Three of these arms, 120° apart on a slowly turning wheel, sweep 40 mm balls out of a heap and round a bowl in a table tennis ball launcher. Each must bring one ball, never two. Ball centres travel on a 40 mm radius, nearly level with the arm's seat on the wheel. From the wheel's axis, that seat offers a 2.8 mm peg at 7.5 mm, a pilot for a 2.9 mm tapping screw at 13.2 mm, and a 7.2 mm notch through a rim that ends at 18 mm. A screw head 5.5 mm across sits on the axis, and a stirring coil 8 mm across stands 11.5 mm from it, 45° ahead of one arm. A fixed rib passes 1.5 mm behind the seat plane; a cover leaves room to 49.5 mm radius and 11.5 mm in front of it. The wheel stalls at 1 N m and also runs backward to clear jams. The 20,000 launchers of a year need 60,000 arms.

A straight arm would push its ball outward against the bowl's edge. This one curves forward through 40° on a 38 mm radius, so it cups the ball and pushes it only 8° outward of its path, not 36° as a straight arm would.

Three arms leave 120° each, and a ball on this circle takes 60°. A heel therefore trails behind the tip to 20° behind the root's line. Arm and heel together fill about 40°, and the 80° left suits one ball but not two. The heel also rises in front, up a ramp, to lift off a second ball that tries to ride along.

At a stall one arm may take 1 N m / 40 mm = 25 N. That push, square to the ball, passes 25 mm from where the arm leaves the rim, so the 7 x 3.6 mm section there sees 625 / 29.4 = 21 MPa. Nylon bears that and the knocks of reversing. The back is flat, to clear the fixed rib and to part the mould simply. Peg and notch take the side load, so the screw only holds the arm down.

The part in CadQuery (millimetres):

```python
"""Finger. Cupped forward, so that it hardly presses its ball on the bowl's lip. The heel shortens the next pocket to one ball, and lifts a second one off.

The wheel turns about the y axis; the arm's seat lies at y = 3, and its front faces -y."""

import math
import cadquery as cq

DRAFT = 0.6
CLEAR = 3.2
DRUM_R, DRUM_Y, FINGER_WIDE, FINGER_THICK, FINGER_TIP = 18, 3, 7, 3.6, 47
FINGER_CURVE, FINGER_REACH = 38, 40                 # radius and angle by which a finger cups forward
HEEL_WAY, HEEL_Y, HEEL_WIDE = -20, -7, 3.6          # its heel trails to this angle, and rises so far
FINGER_SCREW = 13.2
FINGER_PEG = 7.5


def front(y):
    """Workplane (x, z) at y, facing the front (-y)."""
    return cq.Workplane("XZ", origin=(0, y, 0))


def polar(r, angle, centre=(0, 0)):
    return centre[0] + r * math.cos(math.radians(angle)), centre[1] + r * math.sin(math.radians(angle))


def narrowed(wide, length):
    """The width that the draft leaves after that length."""
    return wide - 2 * length * math.tan(math.radians(DRAFT))


FINGER_FACE = DRUM_Y - FINGER_THICK

curve = (DRUM_R, FINGER_CURVE)
toe, heel = polar(FINGER_CURVE, FINGER_REACH - 90, curve), polar(FINGER_TIP - FINGER_WIDE / 2, HEEL_WAY)
way = math.degrees(math.atan2(heel[1] - toe[1], heel[0] - toe[0]))      # direction from toe to heel

# centre of the rounding (radius 3) in the corner between blade and heel
corner_off = FINGER_WIDE / 2 + 3                    # its distance from the middle lines of both
corner_side = FINGER_CURVE * math.cos(math.radians(FINGER_REACH - way)) + corner_off
corner_angle = way - math.degrees(math.asin(corner_side / (FINGER_CURVE + corner_off)))
corner = polar(FINGER_CURVE + corner_off, corner_angle, curve)


def blade(y, wide):
    """Outline of the finger at y, with its heel."""
    half = wide / 2
    return (
        front(y)
        .moveTo(FINGER_PEG, -half)
        .lineTo(DRUM_R, -half)
        .tangentArcPoint(polar(FINGER_CURVE + half, corner_angle, curve), relative=False)
        .tangentArcPoint(polar(corner_off - half, way + 90, corner), relative=False)
        .lineTo(*polar(half, way - 90, heel))
        .tangentArcPoint(polar(half, way + 90, heel), relative=False)
        .lineTo(*polar(half, way + 90, toe))
        .tangentArcPoint(polar(FINGER_CURVE - half, FINGER_REACH - 90, curve), relative=False)
        .tangentArcPoint((DRUM_R, half), relative=False)
        .lineTo(FINGER_PEG, half)
        .tangentArcPoint((FINGER_PEG, -half), relative=False)
        .close()
        .val()
    )


outlines = [blade(DRUM_Y, FINGER_WIDE), blade(FINGER_FACE, narrowed(FINGER_WIDE, FINGER_THICK))]
finger = cq.Workplane(obj=cq.Solid.makeLoft(outlines, True)).faces("<Y").edges().fillet(0.5)

ramp = (
    cq.Workplane("YZ")
    .polyline([(FINGER_FACE + 1, toe[1] + 2), (HEEL_Y, heel[1] + 2), (HEEL_Y, heel[1] - 5), (FINGER_FACE + 1, heel[1] - 5)])
    .close()
    .extrude(60)
)
rib_length, rib_high = math.dist(toe, heel), FINGER_FACE - HEEL_Y
rib_top = narrowed(HEEL_WIDE, rib_high)
rib = (
    front(FINGER_FACE)
    .center((toe[0] + heel[0]) / 2, (toe[1] + heel[1]) / 2)
    .slot2D(rib_length + HEEL_WIDE, HEEL_WIDE, way)
    .workplane(offset=rib_high)
    .slot2D(rib_length + rib_top, rib_top, way)
    .loft(ruled=True)
    .intersect(ramp)
)
holes = (
    front(DRUM_Y)
    .moveTo(FINGER_SCREW, 0).circle(CLEAR / 2)
    .moveTo(FINGER_PEG, 0).circle(3 / 2)
    .extrude(FINGER_THICK)
)

result = finger.union(rib).cut(holes)
```
